The top of each coolant header is closed by a removable end that also houses its bleed valve. Heights are from the gasket face.

- Joint: 25 mm flange with a 20° back starting 2.85 mm up; rim 0.4 mm proud outside 23.4 mm; groove on a 20.2 mm circle, 0.8 mm deep, 1 mm radius. The clamp reaches 4.85 mm up.
- Bleed screw: M8 x 1.25 at the bottom, then pistons of 8.9 and 11.9 mm with 1.5 mm O-rings centred 11.5 and 18.6 mm up, in grooves 1.2 mm deep. Its head rests 24 mm up. It rises 3.75 mm to open: the lower ring must then be free and the upper one still sealed.
- Air leaves sideways between the rings by an M5 hose nipple, 5.5 mm long under its seat, with a 3.8 x 1 mm O-ring.
- Water with glycol, 18 bar proof.
- 1,000 a year.

The screw's two rings call for a stepped bore. A 9 mm bore ends 12.3 mm up and opens by a shallow lead-in and a 45° cone to 12 mm. When the screw rises, the lower ring passes into the wide part and lets air by. The 12 mm bore runs almost to the top, so the upper ring, then 22.35 mm up, still seals. Both ends have lead-ins, to spare the rings.

The nipple's port enters 15.8 mm up, between the rings. Its spot face, thread and drill point need depth, which the 34 mm outside gives: 10.4 mm from spot face to bore. Only a 2 mm hole breaks through.

Below, a 25 mm neck keeps the wide head about 5 mm above the clamp. The lowest 9.2 mm is tapped M8.

The cap is turned from 316 in two chuckings. Gasket face and bevel share one of them, so that the clamp closes the joint evenly.

CAD program (CadQuery, mm):

```python
"""Cap."""

from math import radians, tan
import cadquery as cq

TUBE_WALL = 1.5
EDGE = 0.3
GLAND_L, GLAND_DEPTH = 1.4, 0.8
LEAD_H = 0.25
LEAD_ANGLE = 15
FLANGE_D = 25
FLANGE_RIM = 2.85
FLANGE_BEVEL = 20
FLANGE_NECK = 20
FLANGE_L = 5.6
FLANGE_GAP = 0.8
STOP_D, BEAD_CIRCLE, GROOVE_R, GROOVE_DEPTH = 23.4, 20.2, 1, 0.8
END_D, CAP_NECK_D, CAP_NECK_L, CAP_L, CAP_BEVEL = 34, 25, 10, 24, 1.2
SPOT_D = 8
SPOT_DEPTH = 0.6
GAUGE_THREAD = 5
GAUGE_PITCH = 0.8
GAUGE_RELIEF = 3.9
VENT_THREAD = 8
VENT_BORE = 9
VENT_BORE_Z = 12.3
VENT_FLOOR = 9.2
STEM_BORE = 12
NIPPLE_FACE = END_D / 2 - SPOT_DEPTH
NIPPLE_Z = 15.8
NIPPLE_BORE = 2
NIPPLE_THREAD_L = 6.8
NIPPLE_DRILL_L = 8.2


def slope(angle):
    return tan(radians(angle))


def disc(d, z, bevel):
    return [(d, z - bevel), (d - 2 * bevel, z)]


def lead_in(d, z, bevel):
    return [(d - 2 * bevel, z), (d, z + bevel)]


def flange_back(d):
    return FLANGE_RIM + (FLANGE_D - d) / 2 * slope(FLANGE_BEVEL)


def ring_lead(bore, z, side=1):
    """The shallow cone at the end of a seal's bore."""
    return [(bore, z), (bore + 2 * LEAD_H, z + side * LEAD_L)]


def seat(d, bore, z, side=1):
    """A point on the 45 degree cone that follows it."""
    return d, z + side * (LEAD_L + (d - bore) / 2 - LEAD_H)


LEAD_L = LEAD_H / slope(LEAD_ANGLE)
FLANGE_STOP = [(STOP_D, 0), (STOP_D, -FLANGE_GAP / 2)]
FLANGE = [(FLANGE_D, -FLANGE_GAP / 2), (FLANGE_D, FLANGE_RIM), (FLANGE_NECK, flange_back(FLANGE_NECK)), (FLANGE_NECK, FLANGE_L)]
CAP_SKIN = [(CAP_NECK_D, FLANGE_L), (CAP_NECK_D, CAP_NECK_L), *lead_in(END_D, CAP_NECK_L, CAP_BEVEL), *disc(END_D, CAP_L, CAP_BEVEL)]
CAP_BORE = [(VENT_BORE, VENT_FLOOR), *ring_lead(VENT_BORE, VENT_BORE_Z), seat(STEM_BORE, VENT_BORE, VENT_BORE_Z), *ring_lead(STEM_BORE, CAP_L - LEAD_L)]


def section(*outline):
    """Half section of a turned piece."""
    return cq.Workplane("XZ").polyline([(d / 2, z) for d, z in outline]).close()


def bead_groove(z):
    return cq.Workplane("XZ").moveTo(BEAD_CIRCLE / 2, z).circle(GROOVE_R)


def small_port(*bottom):
    """The room of an M5 port with its spot face and O-ring seat."""
    gland = GAUGE_RELIEF + 2 * GLAND_DEPTH
    return section((0, TUBE_WALL), (SPOT_D, TUBE_WALL), (SPOT_D, 0), (gland + 2 * EDGE, 0), (gland, -EDGE), (gland, -GLAND_L),
                   (GAUGE_THREAD, -GLAND_L), *bottom, (0, bottom[-1][1])).revolve(360, (0, 0, 0), (0, 1, 0))


core = GAUGE_THREAD - GAUGE_PITCH
outlet = small_port((GAUGE_THREAD, -NIPPLE_THREAD_L), (core, -NIPPLE_THREAD_L), (core, -NIPPLE_DRILL_L),
                    (NIPPLE_BORE, -NIPPLE_DRILL_L - (core - NIPPLE_BORE) / 2 * slope(20)), (NIPPLE_BORE, -NIPPLE_FACE))
cap = (
    section(*FLANGE_STOP, *FLANGE, *CAP_SKIN, *CAP_BORE[::-1], (VENT_THREAD, VENT_FLOOR), (VENT_THREAD, 0))
    .revolve(360, (0, 0, 0), (0, 1, 0))
    .cut(bead_groove(GROOVE_DEPTH - GROOVE_R).revolve(360, (0, 0, 0), (0, 1, 0)))
    .cut(outlet.rotate((0, 0, 0), (0, 1, 0), 90).translate((NIPPLE_FACE, 0, NIPPLE_Z)))
)

result = cap
```
